Between two steel side frames, 423 mm apart inside, a beam must carry the roller drive and electronics of a conveyor pedestal, in 100 pedestals a year. Taking a point on its rear face, midway between the frames, as datum, y to the right and z up, a gearmotor's plate is screwed on with four M6 at y = 129 ± 20, z = −11 ± 44 and slides 3 mm up or down; the motor's shaft, a sprocket 46.5 mm across and screw heads spanning 59 mm square pass through to the front, and the chain pulls with up to 210 N. A circuit board needs six M3 fixings at y = −95, −45 and 5, z = ±40, two smaller units need M3 at y = 50, z = ±47 and y = −130, z = ±27, and a tray lies above at z = 68. It rests on two shelves, 5 mm thick, which also carry the load stops; their front ends are welded to the beam's rear face, from z = 63 up and from y = ±159.5 out to the frames.

The beam is mostly a mounting wall, so I use one sheet of S235, 2 mm thick, laser-cut and welded in between the frames. At 148 mm deep it is very stiff against the chain, which pulls almost upward. Sideways a flat sheet would be soft, so the lower edge is bent rearward into a flange 20 mm deep. The upper edge stays plain and ends at z = 67, 1 mm under the tray, so 4 of the shelves' 5 mm meet the sheet for their welds.

The window for the drive is 64 × 68 mm with 5 mm corners. The screw heads need 59 mm across, and 59 + 6 = 65 mm in height with the sliding travel. The sprocket passes as well, so the motor can be fitted with it already on the shaft.

Sheet of 2 mm gives too few threads. The M6 holes are 8.7 mm and the ten M3 holes 4.2 mm, for clinch nuts and pressed-in standoffs.

CAD program (CadQuery, mm):

```python
"""Motor beam. Spans the pedestal and carries motor plate, driver, board and module plug on its face x = 0."""

from math import cos, radians, sin
import cadquery as cq

THIN = 1.5
SHEET = 2
CLINCH = {3: (4.2, 6.3, 1.5), 4: (5.4, 7.9, 2), 6: (8.7, 11, 4)}  # self-clinching nuts: hole, body and height
CLINCH_HOLE = {m: sizes[0] for m, sizes in CLINCH.items()}
BOTH = (-1, 1)
PED_W = 430
CHAIN_P = 9.525
TEETH = 14
ROLLERS = 7
ROLLER_PITCH = 6 * CHAIN_P
ROLLER_Z = 990
ROLLER_Y = [(k - (ROLLERS - 1) / 2) * ROLLER_PITCH for k in range(ROLLERS)]
DRIVE_LINKS, DRIVE_ANGLE = 20, 3 * 360 / TEETH  # centre distance in pitches, and slope, of the motor's chain
GEARMOTOR_Y = ROLLER_Y[-1] - DRIVE_LINKS * CHAIN_P * cos(radians(DRIVE_ANGLE))
GEARMOTOR_Z = ROLLER_Z - DRIVE_LINKS * CHAIN_P * sin(radians(DRIVE_ANGLE))
FRAME_Y = PED_W / 2 - THIN
BEAM_Z = (735, 882)
BEAM_WINDOW = (64, 68, 5)
TENSION_SCREW = (20, 44)
NODE_Y, NODE_Z, ROLLER_DRIVER_Y, ROLLER_DRIVER_Z, PLUG_Y = -45, 815, 50, 815, -130
BOARD_MARGIN = 5
CONVEYOR_BOARD = (110, 90)


def grid(x, y):
    return [(i * x, j * y) for i in BOTH for j in BOTH]


def board_holes(size):
    return [(i * (size[0] / 2 - BOARD_MARGIN), j * (size[1] / 2 - BOARD_MARGIN)) for i in (-1, 0, 1) for j in BOTH]


TENSION_HOLES = [(GEARMOTOR_Y + y, GEARMOTOR_Z + z) for y, z in grid(*TENSION_SCREW)]
NODE_POSTS = [(NODE_Y + y, NODE_Z + z) for y, z in board_holes(CONVEYOR_BOARD)]
ROLLER_DRIVER, PLUG = (64, 104, 30), (30, 64, 34)
ROLLER_DRIVER_HOLES = [(ROLLER_DRIVER_Y, ROLLER_DRIVER_Z + s * (ROLLER_DRIVER[1] / 2 - 5)) for s in BOTH]
PLUG_HOLES = [(PLUG_Y, NODE_Z + s * (PLUG[1] / 2 - 5)) for s in BOTH]

low, high = (z - NODE_Z for z in BEAM_Z)
bottom = low - SHEET / 2

# folded sheet, with an inner bend radius of one thickness
beam = (
    cq.Workplane("XZ")
    .moveTo(18, bottom)
    .lineTo(SHEET, bottom)
    .tangentArcPoint((-SHEET, bottom + 2 * SHEET), relative=False)
    .lineTo(-SHEET, high)
    .lineTo(0, high)
    .lineTo(0, bottom + 2 * SHEET)
    .tangentArcPoint((SHEET, bottom + SHEET), relative=False)
    .lineTo(18, bottom + SHEET)
    .close()
    .extrude(FRAME_Y - SHEET, both=True)
)

width, height, corner = BEAM_WINDOW
window = (
    cq.Workplane("YZ")
    .center(GEARMOTOR_Y, GEARMOTOR_Z - NODE_Z)
    .rect(width, height)
    .extrude(-SHEET)
    .edges("|X")
    .fillet(corner)
)

result = (
    beam.cut(window)
    .copyWorkplane(cq.Workplane("YZ"))
    .pushPoints([(y, z - NODE_Z) for y, z in TENSION_HOLES])
    .hole(CLINCH_HOLE[6], SHEET)
    .copyWorkplane(cq.Workplane("YZ"))
    .pushPoints([(y, z - NODE_Z) for y, z in NODE_POSTS + ROLLER_DRIVER_HOLES + PLUG_HOLES])
    .hole(CLINCH_HOLE[3], SHEET)
)
```
